This is the right half of a pistol-grip handle for a bug catcher wand; it meets its opposite half on the middle plane, z = 0. Measured from the handle's mouth, with x along the wand's axis and y up, it holds a 17 mm tube that ends at x = -33 and has a 4 mm cross hole at x = -12. An 8.7 mm spring runs back from the tube's end on the same axis. Four 2.9 mm thread-forming screws come through the other half and reach 10.5 mm into this one. A 22 mm wide trigger swings 6.3° in the back of the handle, on a 6 mm hole at (-93, -109). The squeeze must end when an 8.3 mm wide slot in the trigger's cheek, 9 to 11 mm from the middle plane, reaches (-77, -19). Hard gripping puts about 95 N on this half at the pivot and 90 N at the stop. A 10 N side push acts on the tube 430 mm ahead. The handle also hangs from a 5 mm nail, head down, and takes a 40 N tug there. 100,000 a year, used indoors.

At this volume the half is an ABS moulding, parted on the middle plane, with a 2 mm wall and 1.5° of draft. Pivot and stop are pegs moulded on the wall. The stop peg is 8 mm across and cored to a 1.2 mm wall so that it doesn't sink; 90 N about 4.5 mm from the wall bends it to roughly 10 MPa.

The tube sits in a 16 mm long collar seat, bored 0.05 mm under its size so that the closed halves clamp it, and in a rib at x = -31. A small peg enters the cross hole. The side push gives 10 × 430 / 31 = 139 N at that rib, trying to part the halves. Two of the four screw bosses therefore stand beside the tube's end, tied to ribs and wall.

A tongue 0.8 mm thick and 1.2 mm high locates the other half. Half of a forward-facing hook, 4.2 mm thick, rises from a thickened wall at the top rear. A side core forms two slots in the top.

The model, in FreeCAD:

```python
"""Right shell."""

import math

import FreeCAD as App
import Part
from FreeCAD import Vector

WALL, DRAFT, PLAY = 2, 1.5, 0.3
SCALLOPS = [(-76, -99, 7), (-69.5, -89, 10), (-69, -79, 10), (-62, -71, 10), (-61.5, -61, 10), (-54.5, -53, 10)]
GRIP = [(-20.5, 15.5, 8), (-88, 18, 8), (-101.5, -5, 22), (-95, -25, 10), (-80, -36, 8), (-104, -86, 50), (-101, -123, 8),
        (-62, -116, 8), *SCALLOPS, (-54, -42, 10), (-22, -18, 10)]
FLANK, FLANK_R = [(-130, 14), (-42, 14), (-15, 17), (25, 14)], 120  # (y, half width)
EDGE_R, BLEND_R, LIP_R = 6.5, 2, 0.7
COLLAR_D, COLLAR_ROOT_D, COLLAR_L = 21, 25, 21
HOOK, HOOK_T, HOOK_W = [(-87.5, 16.5), (-86, 26.5), (-80.5, 27.5)], 4.2, 7.5
FOOT, FOOT_L, FOOT_T = (-81.5, 15.9), 14, 2.7  # thickens the wall under the hook
SLOTS, SLOT_W, SLOT_Z = [(-60.5, 14), (-83, 4)], 2.5, 6  # (x, length)
OPENING = [(-95, -130), (-90, -90), (-70, -40), (-80, 14), (-150, 14), (-150, -130)]  # for the trigger
CRADLE_X, BRACE_X, RIB_T, SEAT_L, SEAT_TIGHT = -31, -48, 1.2, 16, 0.05  # two ribs, and the tube's seat in the collar
SCREWS = [(-39.5, 9.2), (CRADLE_X, -14.5), (-72, -69), (-79, -109)]
PILOT_D = 2.2
BOSS_D = 6
TONGUE_IN, TONGUE_T, TONGUE_H = 1.15, 0.8, 1.2
TRIGGER_W, PIVOT, PEG_HOLE_D, PEG_L = 22, (-93, -109), 6, 3
STOP = (-77, -19)
STOP_D = 8
TUBE_D = 17
TUBE_PEG_X = -12
TUBE_HOLE_D = 4
SPRING_D = 8.7


def outline(corners, inset=0):
    """A closed line with rounded corners (x, y, radius), counterclockwise, or what lies so far inside it."""
    points = [Vector(x, y, 0) for x, y, _ in corners]
    edges, first, last = [], None, None
    for i, (_, _, radius) in enumerate(corners):
        before = (points[i] - points[i - 1]).normalize()
        after = (points[(i + 1) % len(points)] - points[i]).normalize()
        bend, spread = before.cross(after).z, 1 + before.dot(after)
        side = math.copysign(1, bend)
        miter = Vector(-before.y - after.y, before.x + after.x, 0) * (1 / spread)
        corner = points[i] + miter * inset
        if radius:
            radius -= side * inset
        reach = radius * abs(bend) / spread
        start, end = corner - before * reach, corner + after * reach
        if last is None:
            first = last = start
        elif (start - last).Length > 1e-6:
            edges.append(Part.LineSegment(last, start).toShape())
            last = start
        if radius:
            middle = corner + miter * ((1 - 1 / miter.Length) * side * radius)
            edges.append(Part.Arc(last, middle, end).toShape())
            last = end
    if (first - last).Length > 1e-6:
        edges.append(Part.LineSegment(last, first).toShape())
    return Part.Wire(edges)


def drafted(corners, height, inset=0):
    """A prism on an outline, with walls that lean inwards by the draft."""
    low = outline(corners, inset)
    high = outline(corners, inset + height * math.tan(math.radians(DRAFT)))
    return Part.makeLoft([low, high.translated(Vector(0, 0, height))], True, True)


def grip(inset=0):
    """Half of the handle's solid form, which swells above the thumb, or what lies so far inside it."""
    flank = [(FLANK[0][0], -1, 0), (FLANK[-1][0], -1, 0)]
    flank += [(y, z - inset, radius) for (y, z), radius in zip(reversed(FLANK), (0, FLANK_R, FLANK_R, 0))]
    swell = Part.Face(outline(flank)).extrude(Vector(0, 0, -130))
    swell = swell.rotated(Vector(0, 0, 0), Vector(1, 1, 1), 120)  # x, y, z become y, z, x
    form = drafted(GRIP, 20, inset).common(swell)
    edges = []
    for face in form.Faces:
        u0, u1, v0, v1 = face.ParameterRange
        if abs(face.normalAt((u0 + u1) / 2, (v0 + v1) / 2).z) < 0.1:
            edges += [edge for edge in face.Edges if min(v.Z for v in edge.Vertexes) > EDGE_R]
    return form.makeFillet(EDGE_R - inset, edges)


def collar():
    """Half of the cone round the tube, which runs on into the handle."""
    flare, end, mouth = (COLLAR_ROOT_D - COLLAR_D) / 2 / COLLAR_L, COLLAR_L + 6, COLLAR_D / 2
    points = [(0, 0), (0, mouth), (-end, mouth + flare * end), (-end, 0), (0, 0)]
    profile = Part.makePolygon([Vector(x, y, 0) for x, y in points])
    return Part.Face(profile).revolve(Vector(0, 0, 0), Vector(1, 0, 0), 180)


def tube_seat():
    """The collar's bore, in which the screws clamp the tube."""
    bore, end = (TUBE_D - SEAT_TIGHT) / 2, COLLAR_L + 6
    points = [(1, 0), (1, -bore), (-SEAT_L, -bore), (-end, -bore - 1.5), (-end, 0), (1, 0)]
    profile = Part.makePolygon([Vector(x, 0, z) for x, z in points])
    return Part.Face(profile).revolve(Vector(0, 0, 0), Vector(1, 0, 0), 360)


def hook():
    """Half of the hook, rounded into its foot in the wall."""
    start, bend, tip = (Vector(x, y, 0) for x, y in HOOK)
    r = HOOK_T / 2
    up, out = (bend - start).normalize(), (tip - bend).normalize()
    left, top = Vector(-up.y, up.x, 0) * r, Vector(-out.y, out.x, 0) * r
    miter = (left + top) * (1 / (1 + up.dot(out)))
    foot_x, foot_low, foot_top = FOOT[0] + FOOT_L / 2, FOOT[1] - FOOT_T / 2, FOOT[1] + FOOT_T / 2
    root = start - left
    root = root + up * ((foot_top - root.y) / up.y)
    corners = [
        (root, 3),
        (bend - miter, HOOK_T - r),
        (tip + out * r - top, r),
        (tip + out * r + top, r),
        (bend + miter, HOOK_T + r),
        (start - up * r + left, r),
        (start - up * r - left, 0),
    ]
    foot = [(foot_x, foot_low, 0), (foot_x, foot_top, 0)]
    return drafted(foot + [(p.x, p.y, radius) for p, radius in corners], HOOK_W / 2)


def opening():
    """The gap in the back of a shell, in which the trigger swings."""
    return drafted([(x, y, 0) for x, y in OPENING], TRIGGER_W / 2 + PLAY)


def seam():
    """The tongue on the rim."""
    down = Vector(0, 0, -TONGUE_H)
    length, width, height = 2 * (COLLAR_L + 8), COLLAR_ROOT_D + 8, 4 * TONGUE_H
    tongue = Part.Face(outline(GRIP, TONGUE_IN)).extrude(down)
    tongue = tongue.cut(Part.Face(outline(GRIP, TONGUE_IN + TONGUE_T)).extrude(down))
    tongue = tongue.cut(Part.Face(outline([(x, y, 0) for x, y in OPENING])).extrude(down))
    return tongue.cut(Part.makeBox(length, width, height, Vector(-length / 2, -width / 2, -height / 2)))


def ribs_and_bosses(boss_d):
    """What stands inside a shell, up to the middle of its wall."""
    height = 18
    spread = height * math.tan(math.radians(0.6))

    def rib(x, y, length, width):
        ends = []
        for z, growth in ((0, 0), (height, spread)):
            a, b = length / 2 + growth, width / 2 + growth
            points = [(x - a, y - b), (x + a, y - b), (x + a, y + b), (x - a, y + b), (x - a, y - b)]
            ends.append(Part.makePolygon([Vector(px, py, z) for px, py in points]))
        return Part.makeLoft(ends, True, True)

    parts = [rib(CRADLE_X, -5, RIB_T, 70), rib(BRACE_X, -5, RIB_T, 70)]
    for x, y in SCREWS:
        parts.append(Part.makeCone(boss_d / 2, boss_d / 2 + spread, height, Vector(x, y, 0)))
    # ties from the two front bosses to ribs and wall, so that a push on the head doesn't prise the collar open
    for _, y in SCREWS[:2]:
        parts.append(rib((CRADLE_X + BRACE_X) / 2, y, CRADLE_X - BRACE_X, RIB_T))
    parts.append(rib(SCREWS[0][0], SCREWS[0][1] + 5, RIB_T, 10))
    parts.append(rib(SCREWS[1][0] + 5, SCREWS[1][1], 10, RIB_T))
    parts.append(rib(*FOOT, FOOT_L, FOOT_T))
    for (x, y), r in ((PIVOT, (PEG_HOLE_D - PLAY) / 2), (STOP, STOP_D / 2)):
        parts.append(Part.makeCone(r, r + spread, height, Vector(x, y, TRIGGER_W / 2 - PEG_L)))
    inside = parts[0].multiFuse(parts[1:]).removeSplitter()

    for x, y in SCREWS + [PIVOT]:
        inside = inside.cut(Part.makeCone(PILOT_D / 2 + 0.1, PILOT_D / 2 - 0.1, height, Vector(x, y, 0)))
    inside = inside.cut(
        Part.makeCone(STOP_D / 2 - RIB_T + 0.1, STOP_D / 2 - RIB_T - 0.1, height, Vector(*STOP, 0))
    )
    inside = inside.common(grip(WALL / 2))
    for x, d in ((CRADLE_X, TUBE_D - SEAT_TIGHT), (BRACE_X, SPRING_D + 2)):
        inside = inside.cut(Part.makeCylinder(d / 2, 2 * RIB_T, Vector(x + RIB_T, 0, 0), Vector(-1, 0, 0)))
    return inside


def half_shell(boss_d):
    """What both shells share: wall, collar, hook, ribs, bosses and pegs."""
    half = grip().fuse(collar()).removeSplitter()
    middle = Vector(-COLLAR_L / 2, 0, COLLAR_D / 3)
    cone = min(half.Faces, key=lambda face: (face.CenterOfMass - middle).Length)
    half = half.makeFillet(
        BLEND_R, [edge for edge in cone.Edges if edge.CenterOfMass.z > 0.1 and edge.CenterOfMass.x < -1]
    )
    gap = opening()
    half = half.fuse(hook()).removeSplitter().cut(gap)
    roof = TRIGGER_W / 2 + PLAY
    gap_edges = Part.makeCompound(gap.Edges)
    lip = []
    for edge in half.Edges:
        if all(abs(v.Z - roof) < 0.01 and v.X < -60 for v in edge.Vertexes):
            point = edge.valueAt((edge.FirstParameter + edge.LastParameter) / 2)
            if gap_edges.distToShape(Part.Vertex(point))[0] > 0.01:
                lip.append(edge)
    half = half.makeFillet(LIP_R, lip)  # where the hand lies
    half = half.cut(grip(WALL)).cut(tube_seat())
    half = half.fuse(ribs_and_bosses(boss_d)).removeSplitter()

    # the openings in the top
    for x, length in SLOTS:
        slot = Part.makeBox(length, 10, SLOT_W, Vector(x - length / 2, 13, SLOT_Z - SLOT_W / 2))
        along = [edge for edge in slot.Edges if abs(edge.tangentAt(edge.FirstParameter).y) > 0.9]
        half = half.cut(slot.makeFillet(0.8, along))

    peg = Vector(TUBE_PEG_X, 0, TUBE_D / 2 - PEG_L)
    half = half.fuse(Part.makeCone(TUBE_HOLE_D / 2 - 0.15, TUBE_HOLE_D / 2 - 0.05, PEG_L + WALL, peg))
    return half.cut(Part.makeCone(0.85, 0.75, PEG_L + 1, peg))


result = half_shell(BOSS_D).fuse(seam()).removeSplitter()
Part.show(result)
```
